A robot's gear case is closed at the rear by a part that also carries three servo motors and the end of a central shaft. Taking that shaft as the datum (y left, z up), the motors stand at (−80, 84), (80, 84) and (0, −60). Each has a 110 mm pilot 5 mm high, four M8 screws at 45° on a 72.5 mm radius, a mass of 9 kg and up to 23 N·m; their pinions, up to 66 mm across, reach into the case. The shaft runs in a 32 × 9 mm ball bearing. The case face has corners at (±62, −133), (±162, 40) and (±162, 167), M8 threads at (0, 153), (±80, 153), (±148, 84), (±122, −3) and (±81, −75), and 8 mm dowels at (−40, 153) and (101.5, −39). Grease must stay in: a 0.5 mm gasket lies on the case face, and each motor has an O-ring in its flange, round the pilot. The yearly need is 3,000.

The gear centres depend largely on this part, so all three motor pilots and the bearing seat belong in a single plate. Loads are small and the robot carries the plate about, so I use A356 aluminium. At 3,000 a year a metal mould pays, and both faces are then milled.

The thickness follows from the lowest motor. Its pilot recess, 6 mm deep from the rear, overlaps the bearing's place in plan. The bearing needs 9 mm from the front and 2 more to free its inner ring. At 23 mm, 6 mm of metal remains between them.

The pinion openings are cast about 72 mm wide, enough for the largest pinion. The motor screws go into blind threads, so no grease creeps out along them. Nine counterbored M8 screws hold the plate. Two reamed 8.03 mm holes place it on the dowels, and the gears mesh the same way after every removal.

The part in CadQuery (millimetres):

```python
"""Motor plate.

x runs forward into the gear case, y to the left, z up. The central shaft lies at y = 0, z = 225, and the plate from x = 112 to 135.
"""

import math
import cadquery as cq

ELBOW_RISE = 225
STOCK = 3  # on the machined faces of castings
DRAFT = 1.5
LEAD = 0.8  # lead-in chamfer
PILOT_PLAY = 0.04  # a pilot over its spigot, which is h7
SNUG = 0.01  # a bearing's seat under its outer ring, M7
M8_PITCH, M8_TAP_DRILL, M8_CLEARANCE, M8_COUNTERBORE = 1.25, 6.8, 9, 15

MOTOR_PILOT, MOTOR_BOLT_R, MOTOR_BOLT = 110, 72.5, 8
MOTOR_PILOT_H = 5

PLATE_X = (112, 135)
WRIST_MODULE, WRIST_TEETH = 2, {"J4": (26, 90), "J5": (31, 85), "J6": (30, 30)}  # the J4 pinion goes in past the J5 gear's tips
MOTOR_SIDE = 80
MOTOR_UP = math.sqrt((WRIST_MODULE * sum(WRIST_TEETH["J4"]) / 2) ** 2 - MOTOR_SIDE**2)
WRIST_MOTORS = {"J4": (-MOTOR_SIDE, ELBOW_RISE + MOTOR_UP), "J5": (MOTOR_SIDE, ELBOW_RISE + MOTOR_UP), "J6": (0, ELBOW_RISE - WRIST_MODULE * sum(WRIST_TEETH["J6"]) / 2)}
GEARBOX = (162, 392, 30, 62, 92)  # half width, top, slant of the lower sides, half width below, bottom
PLATE_SCREWS = [(0, 378)] + [(side * y, z) for side in (1, -1) for y, z in ((80, 378), (148, 309), (122, 222), (81, 150))]
PLATE_DOWELS = [(-40, 378), (101.5, 186)]

thickness = PLATE_X[1] - PLATE_X[0]


def gearbox_corners():
    half, top, slant, below, bottom = GEARBOX
    right = [(below, bottom), (half, bottom + (half - below) / math.tan(math.radians(slant))), (half, top)]
    return right + [(-y, z) for y, z in right[::-1]]


def motor_side():
    """The face towards the motors, looking into the plate."""
    return cq.Workplane("YZ", origin=(PLATE_X[0], 0, 0))


def turned(profile):
    """Revolves corners (radius, depth) about z."""
    return cq.Workplane("XZ").polyline(profile).close().revolve(360, (0, 0, 0), (0, 1, 0)).val()


def at_points(tool, points):
    return motor_side().pushPoints(points).eachpoint(lambda loc: tool.moved(loc), True)


# casting, with draft towards the motors
corners = gearbox_corners()
outline = cq.Sketch().polygon(corners + corners[:1]).vertices().fillet(30)
casting = (
    cq.Workplane(cq.Plane(origin=(PLATE_X[1] + STOCK, 0, 0), xDir=(0, -1, 0), normal=(-1, 0, 0)))
    .placeSketch(outline)
    .extrude(thickness + 2 * STOCK, taper=DRAFT)
)

# both faces milled
plate = casting.intersect(
    motor_side()
    .center(0, (GEARBOX[1] + GEARBOX[4]) / 2)
    .rect(2 * GEARBOX[0] + 6, GEARBOX[1] - GEARBOX[4] + 6)
    .extrude(thickness)
)

# core shaft bearing seat, and room for the inner ring
seat_r = (32 - SNUG) / 2
bearing_seat = (
    cq.Workplane("XY", origin=(PLATE_X[1], 0, ELBOW_RISE))
    .polyline([(-11, 0), (-11, 13), (-9, 13), (-9, seat_r), (-LEAD, seat_r), (0, seat_r + LEAD), (0, 0)])
    .close()
    .revolve(360, (0, 0, 0), (1, 0, 0))
)
plate = plate.cut(bearing_seat)

# motor pilots, and the cored holes behind them
pilot_r = (MOTOR_PILOT + PILOT_PLAY) / 2
pilot_depth = MOTOR_PILOT_H + 1
core_end = 150 - PLATE_X[0]
core_r = 35.5 + (core_end - pilot_depth) * 2 / 50
motor_pilot = turned([
    (0, 0), (pilot_r + LEAD, 0), (pilot_r, LEAD), (pilot_r, pilot_depth),
    (core_r, pilot_depth), (35.5, core_end), (0, core_end),
])
plate = plate.cut(at_points(motor_pilot, list(WRIST_MOTORS.values())))

# motor screws
thread = 11 + 2 * M8_PITCH
depth = thread + 3 * M8_PITCH
drill_r = M8_TAP_DRILL / 2
motor_screw = turned([
    (0, 0), (MOTOR_BOLT / 2, 0), (MOTOR_BOLT / 2, thread),
    (drill_r, thread), (drill_r, depth), (0, depth + 0.6 * drill_r),
])
reach = MOTOR_BOLT_R * math.sqrt(0.5)
screw_points = [(y + i * reach, z + j * reach) for y, z in WRIST_MOTORS.values() for i in (1, -1) for j in (1, -1)]
plate = plate.cut(at_points(motor_screw, screw_points))

# dowel holes
plate = plate.cut(motor_side().pushPoints(PLATE_DOWELS).circle(8.03 / 2).extrude(thickness + 1))

# plate screws
plate = plate.cut(motor_side().pushPoints(PLATE_SCREWS).circle(M8_CLEARANCE / 2).extrude(thickness + 1))
plate = plate.cut(motor_side().pushPoints(PLATE_SCREWS).circle(M8_COUNTERBORE / 2).extrude(9))

result = plate
```
